In a sealed can, a rudder gear motor needs a carrier that also backs up the shaft's ball bearing. The can has a 34 mm bore with a step in it, open to 25 mm in the middle. Take that step as datum: the bearing's outer ring, 26 mm across, lies 15 mm above it and presses down with 342 N. The motor hangs below, its face level with the step. It has a 12 mm boss 2 mm high, and four M2.5 threads on a 17 mm circle, 4 mm deep, for cap screws with 4.5 mm heads. The output shaft turns inside the carrier, and its M3 set screw is reached from the side, 8 mm up. Up to 2 N m must be kept from turning the carrier; the head above offers a hole for a 2 mm pin at 15 mm radius. It stays dry. Yearly need: 40.

I make one cup do both jobs: its floor carries the motor and its rim supports the bearing. It is turned from 6061-T6 to 33.9 mm, an easy slide into the can, and faced to 15 mm so it fills the space between step and bearing.

The bore is 22.5 mm. The motor's screw heads reach 21.5 mm across, so they just go in, and the rim still overlaps the 26 mm bearing ring by 1.75 mm all round. That contact is over 100 mm², so 342 N gives about 3 MPa.

The floor is 3 mm thick, so M2.5x6 screws enter the motor by 3 mm and don't bottom. A 12.1 mm hole centres the boss. In the rim, a pressed 2 mm pin at 15 mm radius takes the torque: 2 N m gives 133 N. A 5 mm side hole, 8 mm up, lets a key through to the set screw.

The part in FreeCAD (millimetres):

```python
"""Motor cup. The rudder motor hangs under it, and its rim backs the bearing against the sea's pressure."""

import math

import FreeCAD as App
import Part
from FreeCAD import Vector

CLEAR = {2: 2.4, 2.5: 2.9, 3: 3.4, 4: 4.5, 5: 5.5, 6: 6.6, 8: 9}  # ISO 273 clearance holes
LEAD_IN = 0.5
PRESS = 0.02
SPAR_Z = 72
HEAD_T = 8
HEAD_SPIGOT_L = 12
CAN_SEAT_D = 34
MOTOR_CUP_L, MOTOR_CUP_BORE, MOTOR_CUP_FLOOR, CUP_PIN, CUP_PIN_R = 15, 22.5, 3, (2, 8), 15
HEAD_Z = SPAR_Z - HEAD_T
THRUST_Z = HEAD_Z - HEAD_SPIGOT_L  # underside of the bearing
RUDDER_MOTOR_Z = THRUST_Z - MOTOR_CUP_L
STOCK_SCREW_Z = 45
RUDDER_MOTOR = (22, 28, 41, 4, 3.5, 8, 12, 12, 17, 2.5, 4)  # with its encoder
ROD_ANGLES = (45, 135, 225, 315)


def polar(radius, angles):
    return [(radius * math.cos(math.radians(a)), radius * math.sin(math.radians(a))) for a in angles]


def bore(d, depth, top):
    return Part.makeCylinder(d / 2, depth, top, Vector(0, 0, -1))


def motor_holes(motor):
    return polar(motor[8] / 2, ROD_ANGLES)


r = CAN_SEAT_D / 2 - 0.05
cup = Part.makeCylinder(r, MOTOR_CUP_L)
cup = cup.makeChamfer(LEAD_IN, [e for e in cup.Edges if e.BoundBox.ZMax < 0.01])

rim = Vector(0, 0, MOTOR_CUP_L)
cup = cup.cut(bore(MOTOR_CUP_BORE, MOTOR_CUP_L - MOTOR_CUP_FLOOR, rim))
cup = cup.cut(bore(RUDDER_MOTOR[7] + 0.1, MOTOR_CUP_L, rim))
for x, y in motor_holes(RUDDER_MOTOR):
    cup = cup.cut(bore(CLEAR[2.5], MOTOR_CUP_FLOOR, Vector(x, y, MOTOR_CUP_FLOOR)))
cup = cup.cut(bore(CUP_PIN[0] - PRESS, CUP_PIN[1] / 2 + 1, Vector(0, CUP_PIN_R, MOTOR_CUP_L)))

screw_z = STOCK_SCREW_Z - RUDDER_MOTOR_Z
cup = cup.cut(Part.makeCylinder(5 / 2, r + 1, Vector(0, 0, screw_z), Vector(1, 0, 0)))  # to the stock's set screw

result = cup
Part.show(result)
```
